Four M4 cap bolts hold the nylon head of a bicycle drive on an aluminium bracket, and a sleeve round each, 1,200 a year in all, must keep the joint tight for years and set the head's position on the bracket. Taking the bracket's top face as zero, a counterbore 7.1 mm wide goes 3 mm down, while the nylon rests on the face, is 12.4 mm thick at the bolt, with a 6.9 mm hole for the sleeve, and has a 9.6 mm wide well above that for the bolt's head. The drive's worst push puts 150 N of pull and 30 N sideways on each bolt, outdoors in rain and salt.

Nylon creeps under a tight bolt, so the sleeve takes the clamping force from the bolt's head straight to the bracket. Its length is the sum of the stack: 3 mm in the counterbore, 12.4 mm through the nylon and a 1 mm flange, 16.4 mm in all. The flange, 9 mm wide to fit the well, comes down level with the nylon's shoulder and so holds the head without crushing it.

The body is 7 mm across. That leaves 0.1 mm of play in the counterbore, which locates the head, and lets it press into a slightly smaller hole in the nylon. The bore is 4.2 mm for the bolt, with a small countersink at the top.

The foot is tapered to 6.2 mm as a lead-in and is the weakest section. A 2 kN clamp, far above the 150 N pull, loads it with 2,000 / 16.3 = 123 MPa. Stainless bar, turned and drilled, stands the load and the rain, though road salt may pit this free-cutting grade lightly.

The part in FreeCAD (millimetres):

```python
"""Bolt sleeve, foot down. The bracket's top face, the brief's zero, lies at z = 78.6 here (HEAD_Z)."""

import FreeCAD as App
import Part
from FreeCAD import Vector

HEAD_Z = 78.6
HEAD_BOLT_SEAT = 92
SLEEVE_D = 7
SLEEVE_BORE = 4.2
SLEEVE_FLANGE = (9, 1)
SLEEVE_SPIGOT = 3
SLEEVE_SHOULDER, SLEEVE_FOOT = HEAD_BOLT_SEAT - SLEEVE_FLANGE[1], HEAD_Z - SLEEVE_SPIGOT


def spun(points):
    """A body of revolution about z from its (radius, z) outline."""
    outline = [Vector(r, 0, z) for r, z in points]
    face = Part.Face(Part.makePolygon(outline + outline[:1]))
    return face.revolve(Vector(0, 0, 0), Vector(0, 0, 1), 360)


SLEEVE_OUTSIDE = [(SLEEVE_D - 0.8, SLEEVE_FOOT), (SLEEVE_D, SLEEVE_FOOT + 0.4), (SLEEVE_D, SLEEVE_SHOULDER), (SLEEVE_FLANGE[0], SLEEVE_SHOULDER), (SLEEVE_FLANGE[0], HEAD_BOLT_SEAT)]
SLEEVE_INSIDE = [(SLEEVE_BORE, SLEEVE_FOOT), (SLEEVE_BORE, HEAD_BOLT_SEAT - 0.3), (SLEEVE_BORE + 0.6, HEAD_BOLT_SEAT)]


def lathe_part(outside, inside):
    """A turned piece from the (diameter, z) points of its outside and its bore, both with z rising."""
    return spun([(d / 2, z) for d, z in (*outside, *reversed(inside))])


result = lathe_part(SLEEVE_OUTSIDE, SLEEVE_INSIDE)
Part.show(result)
```
